- Covers a ring of twelve small countersunk screws where a robot's upper arm enters its shoulder housing.
- Seat: a cylinder Ø98 and 6.5 mm wide. On one side is the housing, about Ø101, on the other the arm tube, Ø100.
- It is put on over the tube's end, after the screws are in.
- It must keep splashes and dirt off the screw heads and stay put while the arm swings. No glue, so the screws can be reached again.
- Wiped with workshop cleaners.
- 1,200 a year.

The band has to pass a 100 mm shoulder and then grip a 98 mm seat without glue, so it must be elastic. I mould it in silicone as a plain closed ring, with no joint for water to enter.

The bore is 97.1 mm, which leaves a stretch of 0.9% on the seat. That is slight, but the two shoulders hold the band sideways, so the grip only has to keep it snug. Going over the tube stretches it by 3%, easy by hand.

It is 6.5 mm wide, filling the groove from shoulder to shoulder. Moulded 100.6 mm across, its wall is 1.7 mm thick. On the seat it grows to about 101.5 mm, a little proud of the tube and about level with the housing.

The part in build123d (millimetres):

```python
"""Tube band large. Stretched over the screws of an arm tube."""

import math
from types import SimpleNamespace as Sizes
from build123d import *

BAND_STRETCH = 0.009  # a band lies captive between two shoulders; its bore is drawn as moulded and its outside flush, though it stands 0.4 proud when on
ROOT_SOCKET = Sizes(outer=98, bore=92, length=6.5, depth=18, at=2.9, screw=2.5, screw_l=8, count=12, band_r=50.3)


def broken(points):
    """A line of points (r, z); a third number chamfers that corner."""
    out = []
    for k, (r, z, *cut) in enumerate(points):
        for other in (points[k - 1], points[(k + 1) % len(points)]) if cut else ():
            far = math.dist((r, z), other[:2])
            out.append((r + (other[0] - r) * cut[0] / far, z + (other[1] - z) * cut[0] / far))
        out += [] if cut else [(r, z)]
    return out


def outline(points):
    """The half section through points (r, z), to be turned about Z."""
    return Face(Wire.make_polygon([(r, 0, z) for r, z in broken(points)]))


def ring(bore, outside, low, high, edge=0.0):
    """The half section of a plain ring."""
    cut = (edge,) if edge else ()
    return outline([(bore / 2, low, *cut), (outside / 2, low, *cut), (outside / 2, high, *cut), (bore / 2, high, *cut)])


k = ROOT_SOCKET

with BuildPart() as part:
    revolve(ring(k.outer * (1 - BAND_STRETCH), 2 * k.band_r, 0, k.length), Axis.Z)

result = part.part
```
